This is the wheel-side half of a split gearbox housing for a toy-sized car, 40,000 a year, closed against an inner half at the seam (z = 0, x from the wheel axis toward the motor) and clamped between flat plates, the outer one at z = 10. It must carry a greased 7 mm output journal on the axis with up to 76 N on it, the end of a 2 mm gear pin at x = 12 reaching z = 9.2, and half of a motor 20 mm across and 15 mm over its flats, whose front is at x = 26.3 with a 6 mm nose standing 1.6 mm out of it; inside, an 18.7 mm gear on the axis reaches z = 8 with its 9.4 mm collar to 8.5, and a gear on the pin, 17 mm across up to z = 5.3, also reaches 8 with its 7.2 mm pinion. Two M3 bolts pass at x = 20.6, y = ±8.75, two 1.7 mm tapping screws arrive from the inner half at x = 23.6, y = ±5.8, its 1.5 mm pegs stand at x = -8, y = ±8, and a strap over the motor has a 6 x 4.4 mm window starting at x = 31.8.

One ABS moulding combines bearing, gear case and motor sleeve. Everything opens along the shaft, and the walls have 0.6 degrees of draft.

- **Case:** walls are 1.2 mm and the floor 1.3 mm. The 18.7 mm gear keeps about 0.6 mm to the side walls.
- **Bearing:** the journal runs in a 7.2 mm bore through the floor. With its inner edge relieved, about 1 mm carries load: 76 / (7 × 1) = 11 MPa under the worst push.
- **Pin:** a 5 mm boss stands to z = 8.2, leaving the gear 0.2 mm of play. The pin's blind hole ends at 9.3, with 0.7 mm of floor behind it.
- **Joints:** solid corners surround the bolts and pegs. The tapping screws cut into holes that taper from 1.36 to 1.2 mm.
- **Strap:** a sloped hook 4 mm wide catches its window.

CAD program (CadQuery, mm):

```python
"""Outer half."""

import math
import cadquery as cq

DRAFT = 0.6
LEAN = math.tan(math.radians(DRAFT))
CASE_W, CASE_NOSE, CASE_END, CASE_R, CASE_WALL = 22.4, -11.2, 26.3, 4.5, 1.2
OUTER_DEPTH = 10
CASE_FLOOR = 1.3
LUG_W, LUG_T, LUG_HOLE = 5, 1.5, 2.8
BOLT_X, BOLT_Y, BOLT_HOLE = 20.6, 8.75, 3.2
CASE_SCREWS = [(23.6, 5.8), (23.6, -5.8)]
PEGS, PEG_D = [(-8, 8), (-8, -8)], 1.5
SLEEVE_END, SLEEVE_FLAT, HOOK_X, HOOK_W = 38, 8.8, 31.5, 4
MOTOR_D = 20
MOTOR_FLATS = 15
STRAP_T = 0.8
JOURNAL_D = 7
PIN_D, PIN_L, PIN_Z, PIN_PLAY = 2, 17.8, -8.6, 0.2
RUNNING = 0.2
END_PLAY = 0.2
MODULE = 0.5
Z_SMALL = 12
Z_LARGE = 36
CENTRES = MODULE * (Z_SMALL + Z_LARGE) / 2
THIRD_TOP = 8
THRUST_R = 2.5


def case_outline(inset=0):
    return (
        cq.Sketch()
        .push([((CASE_NOSE + CASE_END) / 2, 0)])
        .rect(CASE_END - CASE_NOSE - 2 * inset, CASE_W - 2 * inset)
        .reset()
        .vertices("<X")
        .fillet(CASE_R - inset)
        .reset()
    )


def flatted(diameter, flats):
    return cq.Sketch().circle(diameter / 2).rect(diameter + 1, flats, mode="i")


def flared(wire, height):
    """A boss that widens upwards by the draft, with its corners kept sharp."""
    top = wire.offset2D(LEAN * height, "intersection")[0].translate(cq.Vector(0, 0, height))
    return cq.Workplane(obj=cq.Solid.makeLoft([wire, top], True))


def cones(points, bottom_r, top_r, height):
    return (
        cq.Workplane("XY")
        .pushPoints(points)
        .eachpoint(lambda loc: cq.Solid.makeCone(bottom_r, top_r, height).moved(loc), True)
    )


def gear_room(depth):
    return (
        cq.Workplane("XY")
        .placeSketch(case_outline(CASE_WALL))
        .extrude(depth - CASE_FLOOR, taper=DRAFT)
    )


def motor_seat():
    """For a size 130 motor; its nose is centred in the end wall."""
    length = SLEEVE_END - CASE_END + 1
    end_wall = cq.Workplane("YZ", origin=(CASE_END, 0, 0))
    drafted = (
        cq.Workplane("XY", origin=(CASE_END + length / 2, 0, 0))
        .rect(length, 2 * MOTOR_D)
        .extrude(MOTOR_D, taper=DRAFT)
    )
    return (
        end_wall.placeSketch(flatted(MOTOR_D + 0.2, MOTOR_FLATS + 0.2))
        .extrude(length)
        .intersect(drafted)
        .union(cq.Workplane("YZ", origin=(CASE_END, 0, 0)).circle(3.08).extrude(2, both=True))
    )


def gearbox_half(depth):
    """What both halves share. The seam is z = 0."""
    floor = depth - CASE_FLOOR
    sleeve = (
        cq.Workplane("YZ", origin=(CASE_END - 1, 0, 0))
        .placeSketch(flatted(CASE_W - 0.1, 2 * SLEEVE_FLAT))
        .extrude(SLEEVE_END - CASE_END + 2)
        .intersect(
            cq.Workplane("XY").rect(2 * SLEEVE_END, 2 * CASE_W).extrude(depth, taper=DRAFT)
        )
    )

    # bosses round the bolts, screws and pegs
    bolt_boss = (
        cq.Workplane("XY", origin=(0, 0, -0.5))
        .polyline([(18, 13), (18, 6.6), (22, 3.4), (28, 3.4), (28, 13)])
        .close()
        .val()
    )
    peg_boss = (
        cq.Workplane("XY", origin=(PEGS[0][0] - 1.4, PEGS[0][1] + 1.4, -0.5))
        .rect(6 - 2 * 1.6, 6 - 2 * 1.6)
        .offset2D(1.6)
        .val()
    )
    bosses = flared(bolt_boss, depth).union(flared(peg_boss, depth)).mirror("XZ", union=True)
    room = (
        gear_room(depth)
        .cut(bosses)
        .edges()
        .filter(lambda e: e.Center().z > 1)
        .fillet(CASE_WALL / 2)
    )

    lug = (
        cq.Workplane("XY", origin=(CASE_NOSE - LUG_W / 2 + 0.5, 0, 0))
        .rect(LUG_W + 1, LUG_W)
        .extrude(LUG_T)
        .edges("|Z")
        .fillet(0.5)
        .faces(">Z")
        .workplane(origin=(CASE_NOSE - LUG_W / 2, 0, 0))
        .hole(LUG_HOLE)
    )

    # hook for the strap, with its lead-in
    hook = (
        cq.Workplane("XZ", origin=(HOOK_X, 0, SLEEVE_FLAT))
        .polyline([(0, 0), (4, 0), (1, STRAP_T + 0.3), (0, STRAP_T + 0.3)])
        .close()
        .extrude(HOOK_W / 2, both=True)
    )

    return (
        cq.Workplane("XY")
        .placeSketch(case_outline())
        .extrude(depth, taper=DRAFT)
        .faces(">Z")
        .edges("not >X")
        .fillet(0.8)
        .union(sleeve)
        .cut(room)
        .cut(motor_seat())
        .union(lug)
        .union(hook)
        .cut(
            cones(
                [(BOLT_X, BOLT_Y), (BOLT_X, -BOLT_Y)],
                BOLT_HOLE / 2 + LEAN * depth,
                BOLT_HOLE / 2,
                depth,
            )
        )
        .cut(cones([(24.1, 9), (24.1, -9)], 0.9, 0.8, floor - 1))  # coring
        .cut(cq.Workplane("XY").circle((JOURNAL_D + RUNNING) / 2).extrude(depth))
        .cut(
            cq.Workplane(
                obj=cq.Solid.makeCone(
                    JOURNAL_D / 2 + 0.4, JOURNAL_D / 2, 0.4, pnt=cq.Vector(0, 0, floor)
                )
            )
        )
    )


seat = THIRD_TOP + END_PLAY
thrust = (
    cq.Workplane("XY", origin=(CENTRES, 0, seat))
    .circle(THRUST_R)
    .extrude(OUTER_DEPTH - CASE_FLOOR - seat)
)
pin_hole = (
    cq.Workplane("XY", origin=(CENTRES, 0, seat))
    .circle(PIN_D / 2 + 0.03)
    .extrude(PIN_Z + PIN_L + PIN_PLAY / 2 - seat)
)

result = (
    gearbox_half(OUTER_DEPTH)
    .union(thrust)
    .cut(pin_hole)
    .cut(cones(PEGS, PEG_D / 2 + 0.05, PEG_D / 2 - 0.03, 7))
    .cut(cones(CASE_SCREWS, 0.68, 0.6, 7))
)
```
